A suction fan in a cleaning robot needs a housing that collects the air from a 58 mm impeller, turning clockwise at 24,000 rpm, and carries its 47 W motor; 50,000 a year. From the deck below, on the fan's axis, the impeller fills 1.1 to 8.8 mm, from shroud to disc, and its eye must run 0.6 mm clear of a fixed lip; the motor, 34 mm across and 18 mm long, hangs by its 29 mm base from a face at 26.8 mm, with an 8 mm pilot and three M3 screws on a 19 mm circle, under a ceiling at 30 mm. The deck offers four seats, 0.6 mm deep, at R39.3 (−47°, round, 6.5 mm; 133°, a slot as wide) and R34.3 (75° and 255°, 7.3 mm), each with a 2.6 mm thread-forming screw from below, and a circuit board with a 41.6 mm hole is screwed on above them at 14.1 mm.

The motor's heat and the 0.6 mm gap at the eye both ask for metal, and the volume pays for a die, so this is cast in A380. The 8 mm pilot hole is reamed, since it centres the impeller.

Two spiral walls, 2 mm thick at the roof, start 2 mm outside the impeller and open to about 7 mm. Two outlets balance the side force on the rotor better than one. The roof lies 1 mm above the impeller.

A tower, 36.8 mm inside at its foot, rises round the motor with 2.5 degrees of draft and passes through the board's hole. Its top is 2.5 mm thick and ends at 29.3 mm, with countersunk screw holes so that nothing stands proud. Two windows there let cooling air through, and a wider one lets the leads out. The two are centred at R15, since the motor's base covers them out to R14.5: at R13.5 only 0.9 mm of their 3.7 mm would be open, and here 2.4 mm is. So far out they meet the round inside the tower's top, and are cut 0.3 mm below the motor's face, or a skin up to 0.2 mm thick would stay across their outer corners.

Four posts serve as feet below and as the board's bosses above. One fits the round seat and one the slot, so the deck's scatter can't strain the housing.

CAD program (build123d, mm):

```python
"""Fan housing. Z = 0 lies 30.5 below the deck, whose face is at DECK_Z. stock: what the casting leaves in the motor's pilot hole."""

import math
from build123d import *

DRAFT = 1
CAST_DRAFT = 2.5
WALL = 2.5
BOSS_D = 6.4
SMALL_PILOT = 2.1
COVER_Z = 28.5
COVER_T = 2
DECK_Z = COVER_Z + COVER_T
SHROUD_Z = 31.6
SHROUD_T = 0.8
BLADE_H = 5.2
DISC_T = 1.7
SEAT_Z = SHROUD_Z + SHROUD_T + BLADE_H + DISC_T
FAN_D = 34
FAN_H = 18
FAN_BASE_H = 3.5
FAN_PCD = 19
FAN_TOP = SEAT_Z + FAN_H
VOLUTE_Z, VOLUTE_T, VOLUTE_R, VOLUTE_OFFSET = SEAT_Z + 1, 2, 35, 4
TONGUE_ANGLE, VOLUTE_SWEEP = 60, (75, -51)
FAN_BOSSES = [(34.3, 75), (39.3, -47)]  # radius and angle; each has a twin opposite
FOOT_DEEP = 0.6
FAN_TOWER_D, FAN_PILOT, FAN_LEAD_ANGLE = 36.8, 8, 0
BOARD_Z = 44.6


def polar(radius, angle, x=0):
    return x + radius * math.cos(math.radians(angle)), radius * math.sin(math.radians(angle))


def slope(height, angle=DRAFT):
    return abs(height) * math.tan(math.radians(angle))


FAN_SCREWS = [polar(r, a + turn) for turn in (0, 180) for r, a in FAN_BOSSES]
FAN_HOLES = [polar(FAN_PCD / 2, FAN_LEAD_ANGLE + 60 + 120 * k) for k in range(3)]
VOLUTE_AT = polar(-VOLUTE_OFFSET, TONGUE_ANGLE)


def peg(d, z0, z1, draft=DRAFT, mode=Mode.ADD):
    """A round boss or hole, d across at z0, that narrows toward z1."""
    ends = (d / 2, d / 2 - slope(z1 - z0, draft))[:: 1 if z1 > z0 else -1]
    with Locations((0, 0, (z0 + z1) / 2)):
        return Cone(*ends, abs(z1 - z0), mode=mode) if draft else Cylinder(d / 2, abs(z1 - z0), mode=mode)


def bore(d, z0, z1, draft=0, lead=0):
    """A hole from its mouth at z0, with a lead-in chamfer."""
    peg(d, z0, z1, draft, Mode.SUBTRACT)
    if lead:
        peg(d + 2 * lead, z0, z0 + math.copysign(1.2 * lead, z1 - z0), 45, Mode.SUBTRACT)


def rib(length, width, z0, z1, draft=DRAFT, mode=Mode.ADD):
    """A drafted block, length x width at z0."""
    with BuildPart(mode=Mode.PRIVATE) as block:
        with BuildSketch(Plane.XY.offset(z0)):
            Rectangle(length, width)
        with BuildSketch(Plane.XY.offset(z1)):
            Rectangle(length - 2 * slope(z1 - z0, draft), width - 2 * slope(z1 - z0, draft))
        loft(ruled=True)
    add(block.part, mode=mode)


def section(points, plane=Plane.XZ):
    """A profile in that plane; a third number rounds that corner."""
    with BuildSketch(plane) as profile:
        Polygon(*[p[:2] for p in points], align=None)
        for x, z, *radius in points:
            if any(radius):
                fillet(profile.vertices().sort_by_distance((x, z, 0))[0], radius[0])
    return profile.sketch


def turned(points, arc=360, start=0):
    """That profile revolved about Z."""
    with BuildPart() as solid:
        revolve(section(points).rotate(Axis.Z, start).faces(), Axis.Z, arc)
    return solid.part


def fan_windows():
    """Cooling windows in the motor tower's top; the last, wider one lets the leads out."""
    with BuildPart() as windows:
        with PolarLocations(FAN_D / 2 - 2, 2, FAN_LEAD_ANGLE + 120, 240):  # they open outside the motor's base
            rib(4, 9, FAN_TOP + WALL, FAN_TOP - 0.3, 3)  # through the round inside the tower's top
        with PolarLocations(FAN_D / 2 + 0.5, 1, FAN_LEAD_ANGLE):
            rib(9, 9.4, FAN_TOP + WALL, FAN_TOP - FAN_BASE_H - 0.5, 3)
    return windows.part


stock = 0

top, tower = VOLUTE_Z + VOLUTE_T, FAN_TOWER_D
inner, outer = VOLUTE_R, VOLUTE_R + VOLUTE_T
start, sweep_by = VOLUTE_SWEEP[1] + 6, VOLUTE_SWEEP[0] - VOLUTE_SWEEP[1] - 6
with BuildPart() as scroll:  # one of two spiral walls, with its roof
    with Locations(VOLUTE_AT):
        add(turned([(tower / 2 + VOLUTE_OFFSET + 2, VOLUTE_Z), (inner, VOLUTE_Z, 0.8), (inner + 0.4, DECK_Z), (outer - 0.3, DECK_Z), (outer, VOLUTE_Z), (outer - 0.05, top), (tower / 2 + VOLUTE_OFFSET + 2, top)], sweep_by, start))
        with Locations((outer - 1, 0)):  # flat for the gate
            rib(2, 7, VOLUTE_Z, top)
with BuildPart() as housing:
    peg(2 * (outer - VOLUTE_OFFSET) - 0.4, VOLUTE_Z, top)
    with PolarLocations(0, 2):
        add(scroll.part)
    with Locations(*FAN_SCREWS):
        peg(BOSS_D + 0.4, VOLUTE_Z, DECK_Z - FOOT_DEEP, 1.5)
        peg(BOSS_D + 0.4, VOLUTE_Z, BOARD_Z, 1.5)
        bore(SMALL_PILOT + 0.3, DECK_Z - FOOT_DEEP, VOLUTE_Z - 2, 1.5, lead=0.3)
        bore(SMALL_PILOT + 0.3, BOARD_Z, VOLUTE_Z - 2, 1.5, lead=0.3)
    r, lean = FAN_TOWER_D / 2, slope(FAN_TOP - VOLUTE_Z, CAST_DRAFT)
    add(turned([(0, VOLUTE_Z), (r + 3.5, VOLUTE_Z), (r + 3.5, top), (r + VOLUTE_T, top, 1), (r + VOLUTE_T - lean, FAN_TOP + WALL, 1.5), (0, FAN_TOP + WALL)]))
    add(turned([(0, VOLUTE_Z), (r, VOLUTE_Z), (r - lean, FAN_TOP, 0.8), (0, FAN_TOP)]), mode=Mode.SUBTRACT)
    bore(FAN_PILOT - 2 * stock, FAN_TOP, FAN_TOP + WALL, CAST_DRAFT if stock else 0)  # centres the motor
    with Locations(*FAN_HOLES):
        bore(3.3, FAN_TOP, FAN_TOP + WALL)
        peg(6.8, FAN_TOP + WALL, FAN_TOP + WALL - 1.9, 45, Mode.SUBTRACT)  # countersink ISO 10642
    add(fan_windows(), mode=Mode.SUBTRACT)

result = housing.part
```
